- Passes drive from a motor pinion to a track wheel in a pool cleaner, in sandy water without grease.
- Datum: the axis of a fixed plastic post; distances outward from its land.
- Post: 10 mm diameter, 8.3 long, land 15 across. A 12 mm washer on its end retains the gear.
- Pinion: 12 teeth, profile shift +0.3, 38 mm away, teeth from 0 to 8.
- Wheel: 26 teeth, profile shift +0.3, 52 mm away, teeth from 0.5 to 8.5, 171° round from the pinion.
- Both are module 2 with 20° teeth.
- The wheel takes 2.3 N m, 4.2 N m at peak, at 65 rpm in both directions.
- 40,000 a year.

The centre distances fix the tooth count: 2 × 38 / 2 − 12 = 26, and 52 mm gives 26 again. Both mates have +0.3 shift at standard centres, so this gear takes −0.3.

It is moulded in acetal, with teeth 7 mm wide. The peak tooth force is 4.2 / 0.026 = 162 N, which makes about 36 MPa at the root. That counts on rounded roots: sharp corners would raise the stress and could start cracks, as each tooth is bent both ways in every turn. So every root corner has a radius of 0.5 mm. The mates' tips stay at least 0.7 mm above the root, so they clear it.

Both meshes push the gear the same way, so the post carries about 320 N at peak. Over 10 × 7.6 mm of bore that is 4.3 MPa, and 2.3 MPa at rated torque. This is the hardest-worked plain bearing in the drive, and its wear in sand has to be tested. The bore is 10.3 mm, to stay free.

Behind the teeth the body is cored out to a web of about 3 mm with six 2 mm spokes, so that it cools evenly and stays round. The hub stands 0.6 mm proud of the teeth, so the washer rubs there.

The model, in CadQuery:

```python
"""Idler gear. Z is the post's axis and points outward; the post's land is at z = 164."""

import math
import cadquery as cq

DRAFT = 1
WALL = 3


def polar(r, angle):
    return (r * math.cos(math.radians(angle)), r * math.sin(math.radians(angle)))


MODULE = 2
IDLER_TEETH = 26
SHIFT = 0.3
BACKLASH = 0.2
SPUR_X = 164.5
GEAR_WIDTH = 8
IDLER_POST_D = 10
ROOT_RADIUS = 0.5  # in the corners between the teeth, which are bent both ways


def gear_outline(plane, module, teeth, shift=0, backlash=BACKLASH, tip=1, root=1.25):
    """Involute teeth of 20 degrees, one of them on +x."""
    pitch_r, pressure = module * teeth / 2, math.radians(20)
    base_r, tip_r, root_r = pitch_r * math.cos(pressure), pitch_r + module * (tip + shift), pitch_r - module * (root - shift)
    involute = lambda r: math.sqrt((r / base_r) ** 2 - 1) - math.acos(base_r / r)
    half = lambda r: math.degrees((module * (math.pi / 2 + 2 * shift * math.tan(pressure)) - backlash) / (2 * pitch_r) + involute(pitch_r) - involute(max(r, base_r)))
    radii = [root_r + (tip_r - root_r) * k / 5 for k in range(6)]
    step = 360 / teeth
    outline = plane.moveTo(*polar(root_r, -half(root_r)))
    for a in (k * step for k in range(teeth)):
        outline = (
            outline
            .spline([polar(r, a - half(r)) for r in radii[1:]], includeCurrent=True)
            .threePointArc(polar(tip_r, a), polar(tip_r, a + half(tip_r)))
            .spline([polar(r, a + half(r)) for r in reversed(radii[:-1])], includeCurrent=True)
            .threePointArc(polar(root_r, a + step / 2), polar(root_r, a + step - half(root_r)))
        )
    return outline.close()


gear = gear_outline(cq.Workplane("XY", origin=(0, 0, SPUR_X - 0.2)), MODULE, IDLER_TEETH, -SHIFT).extrude(GEAR_WIDTH - 1)
gear = (
    gear.edges("|Z")
    .filter(lambda e: math.hypot(e.Center().x, e.Center().y) < MODULE * IDLER_TEETH / 2)
    .fillet(ROOT_RADIUS)
)
hub = cq.Workplane("XY", origin=(0, 0, SPUR_X)).circle((IDLER_POST_D + 5) / 2).extrude(GEAR_WIDTH - 0.6)

pockets = (
    cq.Workplane("XZ")
    .polyline([(7.8, SPUR_X + WALL), (19.9, SPUR_X + WALL), (20, SPUR_X + GEAR_WIDTH), (7.7, SPUR_X + GEAR_WIDTH)])
    .close()
    .revolve(360, (0, 0, 0), (0, 1, 0))
)
rib = cq.Workplane("XY", origin=(0, 0, SPUR_X)).rect(44, 2).extrude(GEAR_WIDTH, taper=DRAFT)
for k in range(3):
    pockets = pockets.cut(rib.rotate((0, 0, 0), (0, 0, 1), 60 * k))

bore = cq.Workplane("XY", origin=(0, 0, 160)).circle((IDLER_POST_D + 0.3) / 2).extrude(20)

result = gear.union(hub).cut(pockets).cut(bore)
```
